This plate carries a dial indicator's whole gear train and sits in the front of its case. Datum: the dial's centre (right, up, from the front) and the plate's rear face.

- Case recess: 50 mm across, 1.2 mm deep. The plate is turned 8 degrees in it to mesh the train with the spindle.
- Four M2 x 5 screws from behind, reaching 2 mm into the plate, on 22.3 mm radius at 30, 120, 210 and 300 degrees.
- Six jewels, 2 mm across and 1 mm thick, rear faces 0.6 mm in: (0, 0), (3.07, -9.38), (-6.36, -6.36), (-1.04, 5.91), (0.16, 11.79), (5.45, 6.06).
- Three pillars with 2.425 mm pegs: (14.5, -5), (8, 13.5), (-15.5, 0.5).
- Hairspring post with a 2.025 mm peg: (5.45, -0.10).
- A flat dial on the front, with two M2 screws reaching 2 mm in, at (0, ±18.2).
- At most 2.1 mm thick.
- 8,000 a year.

Turning into mesh calls for a round plate located by its rim. The disc is 49.98 mm across, 0.02 mm under the recess, with a 0.3 mm chamfer on the rear edge to lead it in.

The thickness is 2 mm. It gives the M2 screws five pitches of thread and buries each 1 mm jewel, with 0.6 mm behind it and 0.4 mm in front, so the dial lies flat over them. Every hole goes straight through. Jewels are pressed to depth, which also sets the arbors' end shake, so no counterbores are needed.

Jewel holes are 1.98 mm for a light press; pillar and post holes are 2.4 and 2.0 mm. The screw holes on 22.3 mm radius leave 1.7 mm to the rim.

C260 brass stamps cleanly, and 8,000 a year pays for a blanking die. Jewel seats and the pillar and post holes are then reamed, screw holes tapped, and the rim milled true to the centre seat, because blanking alone would hold neither the press fits nor the fit in the recess.

CAD program (CadQuery, mm):

```python
"""Main plate."""

from math import acos, atan2, cos, degrees, dist, radians, sin, sqrt
import cadquery as cq


def polar(r, angle, centre=(0, 0)):
    return centre[0] + r * cos(radians(angle)), centre[1] + r * sin(radians(angle))


def bearing(a, b):
    return degrees(atan2(b[1] - a[1], b[0] - a[0]))


CENTRE = (0, 0)
PRESS = 0.02
RUN = 0.02  # play of the plate in the case recess
M2 = 2
REGISTER_D = 50
SCREW_CIRCLE = 22.3
PLATE_SCREW_ANGLES = (30, 120, 210, 300)
PLATE_SCREWS = [polar(SCREW_CIRCLE, a) for a in PLATE_SCREW_ANGLES]
MODULE = 0.3
SHIFT = 0.55
RACK_TEETH, PINION_TEETH, FIRST_TEETH, SECOND_TEETH = 10, 8, 58, 52  # one turn of the pointer is 0.2 mm
SMALL_TEETH, COUNTER_TEETH = 32, 20
RACK_FLAT = 1.7
RACK_X = RACK_FLAT + MODULE * (RACK_TEETH / 2 + SHIFT - 1)
FIRST_SPAN, SECOND_SPAN, SMALL_SPAN = (MODULE * (z + PINION_TEETH) / 2 for z in (FIRST_TEETH, SECOND_TEETH, SMALL_TEETH))
COUNTER_SPAN = MODULE * (SMALL_TEETH + COUNTER_TEETH) / 2
INTERMEDIATE_ANGLE, TAKE_UP_ANGLE = 225, 100
INTERMEDIATE, TAKE_UP = polar(SECOND_SPAN, INTERMEDIATE_ANGLE), polar(SMALL_SPAN, TAKE_UP_ANGLE)
RACK_ARBOR = (RACK_X, INTERMEDIATE[1] - sqrt(FIRST_SPAN ** 2 - (RACK_X - INTERMEDIATE[0]) ** 2))
COUNTER = polar(8.15, 48)
DIAL_SCREWS = [polar(18.2, a) for a in (90, 270)]  # under the scale ring
REACH = dist(TAKE_UP, COUNTER)
IDLER = polar(SMALL_SPAN, bearing(TAKE_UP, COUNTER) + degrees(acos((SMALL_SPAN ** 2 + REACH ** 2 - COUNTER_SPAN ** 2) / (2 * SMALL_SPAN * REACH))), TAKE_UP)
ARBORS = [RACK_ARBOR, INTERMEDIATE, CENTRE, TAKE_UP, IDLER, COUNTER]
PLATE_D = REGISTER_D - RUN
PLATE_T = 2
PLATE_CHAMFER = 0.3
PEG_D = 2.4
PILLARS = [(14.5, -5), (8, 13.5), (-15.5, 0.5)]
JEWEL_D = 2
JEWEL_SEAT = JEWEL_D - PRESS
HAIR_T = 0.1
HAIR_TAIL = 3.2
HAIR_ANGLE = -75
HAIR_RADII = [1.9 + 0.25 * k - 0.07 * (k % 2) for k in range(11)] + [5.3]
HAIR_END = HAIR_RADII[0] + 2 * (sum(HAIR_RADII[1::2]) - sum(HAIR_RADII[::2]))
SLIT_W, SLIT_OFFSET = 0.4, 0.3  # the hairspring post's slot: its width, and its distance from the post's centre
POST_PEG = 2
POST = polar(HAIR_TAIL / 2, HAIR_ANGLE - 90, polar(HAIR_END + SLIT_OFFSET + (SLIT_W - HAIR_T) / 2, HAIR_ANGLE, COUNTER))
PLATE_HOLES = [(JEWEL_SEAT, ARBORS), (PEG_D, PILLARS), (POST_PEG, [POST]), (M2, PLATE_SCREWS + DIAL_SCREWS)]

main = cq.Workplane("XY").circle(PLATE_D / 2).extrude(PLATE_T).faces("<Z").edges().chamfer(PLATE_CHAMFER)
for d, places in PLATE_HOLES:
    main = main.cut(cq.Workplane("XY").pushPoints(places).circle(d / 2).extrude(PLATE_T))

result = main
```
